In a drone's motor this shaft centres the rotating bell in two bearings and holds it down against 235 N of lift. Measured down from the bell's top face, the bell's 12 mm bore runs to 8 mm, the 12 mm bearings lie at 8 to 16 and 31 to 39, and a blind recess under the motor ends at 42.8; above the face, the propeller hub has an 18 mm bore to be centred, and its own screws carry the drive torque from the bell. A standard 1.1 mm clip for a 9 mm groove is to retain the shaft under the lower bearing. Spray reaches it, and 3,000 are made a year.

No drive torque passes through the shaft, so it needs accuracy and rust resistance more than strength. 303 stainless turns cleanly and gives both.

A head 17.95 mm across and 2.5 mm high lies on the bell. It does two jobs: the bell lifts against it, so the press fit isn't alone in carrying the thrust, and its rim centres the hub. In the bell the shaft is 12.04 mm for the press. Below that it is 11.99 mm, so it slides through both bearings when the bell is fitted.

The clip's groove starts 0.15 mm below the lower bearing, which leaves a little end play. Its 9 mm core has 64 mm2 and sees under 4 MPa from 235 N. Another 1.9 mm of shaft stands below the groove to back the clip, and ends 0.6 mm above the recess's floor. Journal, press seat and groove are turned in one chucking.

The part in OpenSCAD (millimetres):

```openscad
// Motor shaft. z points up, and the bell's top face lies at z = 84.

$fn = 96;

LEAD_IN = 0.4;
POD_TOP = 45;
BELL_TOP = 84;
SHAFT_D = 12;
SHAFT_HEAD = [18, 2.5];
SHAFT_END = 41.8;
BEARING_W = 8;
BEARING_Z = [45, 68];
// DIN 6799, with end play under the bearing
CLIP_GROOVE_D = 9;
CLIP_T = 1.1;
CLIP_TOP = POD_TOP - 0.15;

// Revolves corners [diameter, z] about Z.
module turn(profile) {
    rotate_extrude()
        polygon([for (c = profile) [c[0] / 2, c[1]]]);
}

// Pressed into the bell, a slip fit in the bearings, with the clip's groove under them.
module shaft() {
    journal = SHAFT_D - 0.01;
    tight = SHAFT_D + 0.04;
    groove = CLIP_TOP - CLIP_T - 0.05;
    shoulder = BEARING_Z[1] + BEARING_W;
    head = SHAFT_HEAD[0] - 0.05;
    head_top = BELL_TOP + SHAFT_HEAD[1];

    turn([
        [0, SHAFT_END],
        [journal - 2 * LEAD_IN, SHAFT_END],
        [journal, SHAFT_END + LEAD_IN],
        [journal, groove],
        [CLIP_GROOVE_D, groove],
        [CLIP_GROOVE_D, CLIP_TOP],
        [journal, CLIP_TOP],
        [journal, shoulder],
        [tight, shoulder + 0.2],
        [tight, BELL_TOP],
        [head, BELL_TOP],
        [head, head_top - LEAD_IN],
        [head - 2 * LEAD_IN, head_top],
        [0, head_top]
    ]);
}

shaft();
```
